A data plug needs a metal nose that guides it into its port and earths it there. Use the nose's axis and the switch's panel face as datums.

The port has a D-shaped metal socket, 31.2 × 4.3 mm outside, wide side up, sides sloping 25°. It stands 2 mm proud of the panel and goes inside our nose. The opening round it is 34 × 6.7 mm, and the nose should reach 2.5 mm into it.

On our side, two housing halves close round the nose. Their front wall's inner face is 3.7 mm behind the panel face. A plastic insert pushes forward against that wall, within a pocket 35.8 × 8.4 mm, and should also grip the nose's root. The nose must earth to both the housing and the socket, through repeated plugging in dry rooms.

Quantity: 200,000 a year.

A seamless, thin D-shape with a flange suits deep drawing. I use 0.4 mm DC01 steel, which draws well, and nickel plate it for a clean contact surface.

The sleeve is 32.5 × 5.2 mm outside and 4.4 mm high inside, so the 4.3 mm socket enters. Five dimples in the floor stand 0.2 mm inward, about 0.1 mm more than the free height, so they press on the socket and earth the plug. The last 0.6 mm of the mouth flares at 30°, adding 0.35 mm a side as a lead-in; at about 5.9 mm high it still clears the port's opening.

At the root, a flat 35.4 × 8 mm flange is trapped between insert and front wall. That holds the shell and earths it to both housing halves without a joint of its own. The bend into the flange has an inner radius of 0.6 mm.

Flare and dimples are undercuts to the draw, so both are formed last, on a mandrel.

The part in FreeCAD (millimetres):

```python
"""Nose shell. The flared mouth leads the socket's shell in, and five dimples in the floor press on it."""

from math import cos, radians, sin, tan

import FreeCAD as App
import Part
from FreeCAD import Vector

FACE_Y = 2.5
WALL = 1.2
INSIDE_Y = FACE_Y + WALL
NOSE_W, NOSE_H, NOSE_R, NOSE_SLANT, NOSE_Y, SHEET = 34.4, 5.2, 1.7, 25, -2.5, 0.4
MOUTH_L, MOUTH_FLARE, DIMPLE_D, DIMPLE_H = 0.6, 30, 1.2, 0.2
DIMPLES = [(-11, -1), (-4.6, 1.2), (0, -1), (4.6, 1.2), (11, -1)]
FLANGE_W, FLANGE_H, FLANGE_R, DRAW_R = 35.4, 8, 2, 0.6
BACK_Y = 5.7


def run(height, angle):
    """How far a drafted face moves sideways over a height."""
    return height * tan(radians(angle))


def nose_section(y, grow=0):
    """The D of the nose at y, about its own middle."""
    top, foot, half = NOSE_W / 2, NOSE_W / 2 - run(NOSE_H, NOSE_SLANT), NOSE_H / 2
    # the corner arcs keep their centres as the section grows
    inset = NOSE_R / cos(radians(NOSE_SLANT))
    top_x = top - run(NOSE_R, NOSE_SLANT) - inset
    foot_x = foot + run(NOSE_R, NOSE_SLANT) - inset
    z = half - NOSE_R
    corners = [
        (foot_x, -z, -90, -NOSE_SLANT),
        (top_x, z, -NOSE_SLANT, 90),
        (-top_x, z, 90, 180 + NOSE_SLANT),
        (-foot_x, -z, 180 + NOSE_SLANT, 270),
    ]
    radius = NOSE_R + grow
    arcs = []
    for cx, cz, start, end in corners:
        angles = [radians(a) for a in (start, (start + end) / 2, end)]
        arcs.append([Vector(cx + radius * cos(a), y, cz + radius * sin(a)) for a in angles])
    edges = []
    for arc, following in zip(arcs, arcs[1:] + arcs[:1]):
        edges.append(Part.Arc(*arc).toShape())
        edges.append(Part.makeLine(arc[2], following[0]))
    return Part.Wire(edges)


def nose_edges(shape, y):
    """Selects the edges around the nose at y, inside the flange's outline."""
    box = App.BoundBox(
        -NOSE_W / 2, y - 0.1, -NOSE_H / 2 - 0.1, NOSE_W / 2, y + 0.1, NOSE_H / 2 + 0.1
    )
    return [edge for edge in shape.Edges if box.isInside(edge.CenterOfMass)]


def drawn_shell():
    """A drawn, flanged sleeve about the nose's axis."""
    flange = Part.makeBox(
        FLANGE_W, SHEET, FLANGE_H, Vector(-FLANGE_W / 2, INSIDE_Y, -FLANGE_H / 2)
    )
    corners = [edge for edge in flange.Edges if edge.BoundBox.YLength > SHEET / 2]
    flange = flange.makeFillet(FLANGE_R, corners)
    nose = Part.Face(nose_section(INSIDE_Y)).extrude(Vector(0, NOSE_Y - INSIDE_Y, 0))
    bore = Part.Face(nose_section(NOSE_Y, -SHEET)).extrude(Vector(0, BACK_Y - NOSE_Y, 0))
    sleeve = flange.fuse(nose).removeSplitter()
    sleeve = sleeve.makeFillet(DRAW_R, nose_edges(sleeve, INSIDE_Y))
    sleeve = sleeve.cut(bore).removeSplitter()
    return sleeve.makeFillet(DRAW_R + SHEET, nose_edges(sleeve, INSIDE_Y + SHEET))


def mouth(grow=0):
    """The flare at the front end of the nose."""
    back = nose_section(NOSE_Y + MOUTH_L, grow)
    front = nose_section(NOSE_Y, grow + run(MOUTH_L, MOUTH_FLARE))
    return Part.makeLoft([back, front], True, True)


def dimples(z):
    """The dimples' cones, standing at z above the underside of the nose."""
    return [
        Part.makeCone(DIMPLE_D / 2, DIMPLE_D / 4, DIMPLE_H, Vector(x, y, z - NOSE_H / 2))
        for x, y in DIMPLES
    ]


shell = drawn_shell().fuse(mouth()).cut(mouth(-SHEET))
shell = shell.fuse(dimples(SHEET)).cut(dimples(0))

result = shell.removeSplitter()
Part.show(result)
```
